On each of two propeller posts of a pool model, a white ring must show between post and gear head, visible from the poolside. The post is 12 mm across and steps down to a 9.96 mm spigot. The head, 15 mm square underneath, slides onto the same spigot and is locked there. Its underside has to stand 2.5 mm above the post's step, because that sets the height of the gears. The spigot takes the side loads. The head must still turn by hand when unlocked. It lives in chlorinated water; 40 a year are needed.

White acetal gives the colour through and through, so there is no paint to flake off, and it lets the brass head slide round when its heading is set. Chlorine does attack acetal slowly and turns its surface chalky: the model is rinsed in fresh water after use, and a ring that has gone chalky is replaced.

The ring is turned and parted from bar in one set-up, which keeps its two faces parallel. That matters more than anything else here, because the thickness of 2.5 mm carries the head at its proper height above the post.

A bore of 10.1 mm drops over the spigot without play that shows. The post's step and the head trap the ring, so it needs no fixing of its own. At 19 mm across it stands 2 mm beyond the head's flat sides and 3.5 mm beyond the post, enough to be seen. The upper rim has a 0.6 mm chamfer.

The part in OpenSCAD (millimetres):

```openscad
// Collar.

$fn = 96;

COLLAR_D = 19;
COLLAR_T = 2.5;
HEAD_BORE = 10;
CHAMFER = 0.6;
eps = 0.01;

// A cylinder or a hole along Z.
module round_bar(d, start, end) {
    translate([0, 0, start])
        cylinder(d = d, h = end - start);
}

difference() {
    union() {
        round_bar(COLLAR_D, 0, COLLAR_T - CHAMFER);
        translate([0, 0, COLLAR_T - CHAMFER])
            cylinder(r1 = COLLAR_D / 2, r2 = COLLAR_D / 2 - CHAMFER, h = CHAMFER);
    }
    round_bar(HEAD_BORE + 0.1, -eps, COLLAR_T + eps);
}
```
